- Closes the outer face of a pool robot's track wheel, hides the axle screw and turns with the wheel. 80,000 a year.
- Datum: the wheel's axis and outer face; depths go into the wheel, mm.
- Wheel rim: outer radius 69.7. Its bore narrows from radius 66.8 at the face to a bead of radius 66.0 at depth 6 to 6.6, with 66.65 behind it.
- Two opposite keys in the bore, 2.3 thick, from radius 62.3 to the rim, starting at depth 1.5.
- The wheel's ten ribs run from its hub to the rim, starting at depth 11.5.
- Side plate: fixed to the robot beside the turning cover, from radius 74.5, starting 0.5 outside the face.
- Track: its inner lugs run outside the rim, between radius 70 and 74, and end 0.4 inside the face. They must not walk outward. The track's band starts at radius 74.
- The axle screw's head ends about 1.4 inside the face.
- Knocks from pool walls; chlorine and sun.
- A repairer removes it to reach the screw, and refits it.

It has to hold against knocks and still come off whole, so it snaps in. ABS gives a tough, slightly springy moulding. Plain ABS turns brittle in the sun, so it must be a black grade stabilised against UV.

An 11 mm skirt enters the rim. Four barbs on it pass the bead and catch 0.55 mm behind. Each sits on a tongue about 10 mm wide between slits, because a closed ring would be too stiff to pass. The tongues are thinned from inside, to 1.2 mm at the root, 7.1 mm from the barb, and to 0.8 mm at the tip, so that the mould's core still draws. The 0.55 mm of bend strains them by at most 1.5 × 1.2 × 0.55 / 7.1² = 2.0%; ABS stands about 2% for a few refits. At the skirt's full 1.95 mm it would be 3.2%, too much to come off whole time after time. The four barbs still hold against a pull of about 130 N. The barbs are ramped both ways, so a blade in the 12 mm notch under the edge prises the cover off. Two slots in the skirt take the wheel's keys, so the barbs don't carry the turning.

The flange reaches radius 73.5, just short of the band. It stands 3.8 mm beyond the rim and stops the ends of the lugs.

The face is 5 mm high with a 2.8 mm wall. Pockets between five forked spokes are followed by the underside, which keeps the wall even.

CAD program (build123d, mm):

```python
"""Wheel cover. The wheel's outer face lies on z = 0, and z points out of the wheel, so depths are negative."""

from math import radians, tan
from build123d import *

SIDES = (-1, 1)
DRAFT = 0.7  # on the slots for the wheel's keys
WHEEL_R = 74
RIM_WALL = 3.4
COVER_SKIRT = 11
LUG_H = 4
RIM_R = WHEEL_R - LUG_H - 0.3
RIB_T = 2.8
COVER_R = 73.5
COVER_H = 5
COVER_WALL = 2.8
COVER_SPOKES = 5


def lean(height, angle=DRAFT):
    return abs(height) * tan(radians(angle))


def brick(x, y, z):
    return Solid.make_box(abs(x[1] - x[0]), abs(y[1] - y[0]), abs(z[1] - z[0]), Plane((min(x), min(y), min(z))))


def block(x, y, w, l, r, z0, z1, angle=DRAFT):
    """A drafted block about x, y: w by l with corners r at z0, narrowing toward z1 (widening if the angle is negative)."""
    rims = []
    for z, less in ((z0, 0), (z1, lean(z1 - z0, angle))):
        with BuildSketch() as rim:
            if r:
                RectangleRounded(w - 2 * less, l - 2 * less, r - less)
            else:
                Rectangle(w - 2 * less, l - 2 * less)
        rims.append(Pos(x, y, z) * rim.face().outer_wire())
    return Solid.make_loft(rims, ruled=True)


def turned(corners):
    """A polygon of (r, z), turned about z."""
    return Solid.revolve(Face(Wire.make_polygon([(r, 0, z) for r, z in corners])), 360, Axis.Z)


def cover_pockets(more, z):
    """The hollows between the five forked spokes, from their floor at z up to the face."""
    pockets = []
    for corners, r, turn in (([(15, 0), (53, -21), (57, 0), (53, 21)], 3, 0), ([(38, 0), (57, -5), (57, 5)], 1, 180 / COVER_SPOKES)):
        with BuildPart() as pocket:
            with BuildSketch(Plane.XY.offset(z)) as floor:
                Polygon(*corners, align=None)
                fillet(floor.vertices().sort_by(Axis.X)[0], 2 * r if turn == 0 else r)
                offset(amount=0.5 + more)
            extrude(amount=COVER_H - z + (0.2 if not more else -1), taper=-40)
        pockets += [Rot(0, 0, turn + k * 360 / COVER_SPOKES) * pocket.part for k in range(COVER_SPOKES)]
    return pockets


skirt, under = RIM_R - RIM_WALL - 0.45, COVER_H - COVER_WALL
with BuildPart() as cover:
    with BuildSketch(Plane.XZ):
        Polygon((0, COVER_H), (65, COVER_H), (69.5, 2.2), (70, 1.6), (COVER_R - 0.4, 1.6), (COVER_R, 1.2), (COVER_R, 0), (skirt, 0), (skirt - 0.3, -COVER_SKIRT),
                (skirt - 1.7, -COVER_SKIRT), (skirt - 2, 1.6), (skirt - 2.6, under), (0, under), align=None)
    revolve(axis=Axis.Z)
    # four barbs on slit tongues, ramped both ways; two notches for the wheel's keys, and one under the rim for a blade to prise it off
    barbs = turned([(skirt - 1, -6.8), (skirt - 0.1, -6.8), (skirt + 0.7, -7.3), (skirt + 0.7, -7.9), (skirt - 0.35, 0.1 - COVER_SKIRT), (skirt - 1, 0.1 - COVER_SKIRT)])
    add([barbs & brick((s * 40, s * 48), (-COVER_R, COVER_R), (-12, 0)) for s in SIDES])
    # the tongues are thinned from inside to 1.2 at the root, so that they bend past the bead; the hollow widens toward their tips, so that the core draws
    hollow = turned([(skirt - 3, -0.2), (skirt - 1.2, -0.2), (skirt - 1.1, -COVER_SKIRT - 0.1), (skirt - 3, -COVER_SKIRT - 0.1)])
    add([hollow & brick((s * 40, s * 48), (-COVER_R, COVER_R), (-12, 0)) for s in SIDES], mode=Mode.SUBTRACT)
    add([brick((s * x - 0.8, s * x + 0.8), (-COVER_R, COVER_R), (-12, -0.2)) for s in SIDES for x in (39.4, 48.6)], mode=Mode.SUBTRACT)
    add(brick((-6, 6), (-COVER_R - 1, -skirt - 1), (-1, 0.65)), mode=Mode.SUBTRACT)
    add([block(0, s * skirt, RIB_T + 0.1, 10, 0, -COVER_SKIRT - 0.1, -1) for s in SIDES], mode=Mode.SUBTRACT)
    add(cover_pockets(1, COVER_H - 2.8 - COVER_WALL))
    add(cover_pockets(0, COVER_H - 2.8), mode=Mode.SUBTRACT)

result = cover.part
```
